- Carries a 200 W servo motor in a robot's forearm and lets it slide to fit and tension a toothed belt.
- Motor: 60 mm square, 50 mm pilot 3 mm high, clearance holes for four M4 screws on a 70 mm circle. It hangs below the plate, with its shaft through it.
- Forearm: milled pocket, 78 mm along the forearm, 92 mm across it and 4 mm deep, with four M4 threads, 40 mm apart along and 78 mm across. The pocket's middle lies 2 mm from the middle of the threads, toward the driven pulley.
- Travel along the forearm, from the middle of the threads: 6 mm toward the driven pulley, 2 mm away from it.
- An M4 screw pushes on the plate's edge to tension the belt. Belt pull from the motor's peak: 133 N.
- The pulley is 32 mm across its flanges. Its hub turns 5 mm above the pocket's floor.
- 800 a year.

This is a flat part with holes, so it is laser cut from sheet. Steel S235, 4 mm thick, lies flush in the pocket and takes M4 threads directly, with over five turns. The pulley turns over the motor's hole, where its hub clears the pilot by 2 mm.

The plate is 68 x 90 mm. In the 78 mm pocket that leaves the 8 mm of travel and 2 mm over; across it, 1 mm each side. The screws in the slots guide it straight, as they have only 0.25 mm each side.

Four slots, 4.5 mm wide with 8 mm between their end centres, sit over the forearm's threads. They are shifted 2 mm off the motor's centre, because the travel is 6 mm one way and 2 the other.

A 50.3 mm hole centres the motor by its pilot and leaves almost 9 mm of steel beside it. The plate is tumbled, so that it slides without burrs, and zinc plated.

The model, in CadQuery:

```python
"""Wrist motor plate. The origin is on the motor's axis, at the underside that lies on the pocket's floor; x points to the driven pulley."""

import cadquery as cq

CLEAR = {4: 4.5}
MOTOR_200 = dict(pilot=50, pcd=70, screw=4)
PLATE, PLATE_THICK, PLATE_SCREWS = (68, 90), 4, (40, 78)
SLIDE_IN, SLIDE_OUT = 6, 2  # a motor slid in gives 12 of belt, of which 10 lift it over a flange


def motor_plate(size, screws):
    return (
        cq.Workplane("XY")
        .box(*size, PLATE_THICK, centered=(True, True, False))
        .edges("|Z")
        .fillet(10)
        .faces(">Z")
        .workplane(origin=(0, 0, 0))
        .hole(MOTOR_200["pilot"] + 0.3)
        # A metric thread
        .polarArray(MOTOR_200["pcd"] / 2, 45, 360, 4)
        .hole(MOTOR_200["screw"])
        .center((SLIDE_OUT - SLIDE_IN) / 2, 0)
        .rarray(*screws, 2, 2)
        .slot2D(SLIDE_IN + SLIDE_OUT + CLEAR[4], CLEAR[4])
        .cutThruAll()
    )


result = motor_plate(PLATE, PLATE_SCREWS)
```
